A robot's base stops its turret just past half a turn. A post on the turret pushes a sliding dog until it meets a rubber ring, and this part carries dog and rings. Measured from the middle, along its axis:
- Two iron cheeks hold it, from 137 to 185.4 mm on each side, with 40.25 mm bores. Nothing may stand out of them.
- A 12 mm pin crosses the axis in one cheek, at 161 mm, and keeps the part in place.
- The dog has a 40.5 mm bore 60 mm long, and slides 43 mm each way.
- A ring of nominal 40 mm bore, 39.1 mm before it is fitted, 64 mm long, grips the part beside each cheek.
- At the drive's peak torque the post pushes with 23 kN along the axis, 56 mm beside it and about 35 mm above.
- Chips and oil mist reach it.
- 1,000 a year.

The push runs along the bar but off its axis, so the dog tilts and bends it: 23 kN × √(56² + 35²) mm = 1.5 kN m. On a 40 mm bar that is about 240 MPa, even if one section took it all. Hardened and tempered 42CrMo4 carries this and resists the dog's edges. An overrun at full speed pushes several times harder for a moment; whether the bar stays straight then is to be tested.

A plain bar is enough. It is sawn to 370 mm, which leaves 48 mm in each cheek and both ends just inside. The cross hole is drilled before hardening, 24 mm from one end, at 12.25 mm so that the pin enters without matching. That end lies inside the cheek, away from the bending.

Centreless grinding brings the whole length to 39.96 mm, for a sliding fit in cheeks and dog. Chamfers of 0.5 mm lead the rings on. A zinc flake coat keeps rust from locking the dog.

CAD program (OpenSCAD, mm):

```openscad
// Stop bar, along z from its end near the pin; the middle, from which the brief measures, is at z = 185.

$fn = 96;

LEAD_IN = 0.5;
KEYED_FIT = 0.04;  // how far the bar's ground diameter lies under 40
BAR_PIN = 12;  // the pin is ISO 2338 m6, held in a reamed hole in the cheek
STOP_BAR = 40;
BAR_LENGTH = 370;
BAR_PIN_AT = 161;
BAR_PLAY = 0.25;
eps = 1;

// A turned piece along z from 0, with lead-in chamfers on its rims.
module bar(d, length) {
    r = d / 2;
    rotate_extrude()
        polygon([
            [0, 0],
            [r - LEAD_IN, 0],
            [r, LEAD_IN],
            [r, length - LEAD_IN],
            [r - LEAD_IN, length],
            [0, length]
        ]);
}

module pin_hole() {
    translate([0, 0, BAR_LENGTH / 2 - BAR_PIN_AT])
        rotate([0, 90, 0])
            cylinder(d = BAR_PIN + BAR_PLAY, h = STOP_BAR + 2 * eps, center = true);
}

difference() {
    bar(STOP_BAR - KEYED_FIT, BAR_LENGTH);
    pin_hole();
}
```
